A pinion slides onto a splined, upright shaft and must be kept from climbing off it.

- The pinion rests below on a shoulder of the shaft. Its upper face is flat, and its splined bore measures 112 mm across the grooves.
- The shaft ends 2 mm below that upper face. It has three M12 threads, 30 mm deep, equally spaced on a 60 mm circle.
- Friction at the teeth can push the pinion along the shaft with up to 10 kN, in either direction.
- Above the pinion 130 mm are free.
- The place is greasy, and is reached only with the drive taken out.
- Yearly need: two.

A plain disc does this job: S235 plate, 15.88 mm thick, cut to 135 mm. It overlaps the 112 mm bore by 11.5 mm all round and bears on the pinion's face. Since the shaft ends 2 mm lower, the disc clamps the pinion against its shoulder and leaves no play.

Three 13.5 mm holes on a 60 mm circle take the M12 screws. Tightened to 15 kN each, they clamp with 45 kN, well above the 10 kN push.

The disc spans the gap between screws and rim, so it bends. By the formula for a round plate that is about 100 MPa at this preload, or 125 between the holes. Full preload of about 40 kN a screw would pass the yield point, so the screws are set to the lower figure and secured with thread lock.

The part in FreeCAD (millimetres):

```python
"""Pinion cap."""

from math import cos, radians, sin
import FreeCAD as App
import Part
from FreeCAD import Vector

PLATE_5_8 = 15.88
CLEARANCE = {5: 5.5, 6: 6.6, 8: 9, 10: 11, 12: 13.5, 16: 17.5, 20: 22, 24: 26}
CAP_D, CAP_T, CAP_SCREW_R = 135, PLATE_5_8, 30


def around(r, count, start=0):
    return [(r * cos(radians(start + 360 * k / count)), r * sin(radians(start + 360 * k / count))) for k in range(count)]


cap = Part.makeCylinder(CAP_D / 2, CAP_T, Vector(0, 0, -CAP_T / 2))
holes = [
    Part.makeCylinder(CLEARANCE[12] / 2, CAP_T + 2, Vector(x, y, -CAP_T / 2 - 1))
    for x, y in around(CAP_SCREW_R, 3)
]

result = cap.cut(holes)
Part.show(result)
```
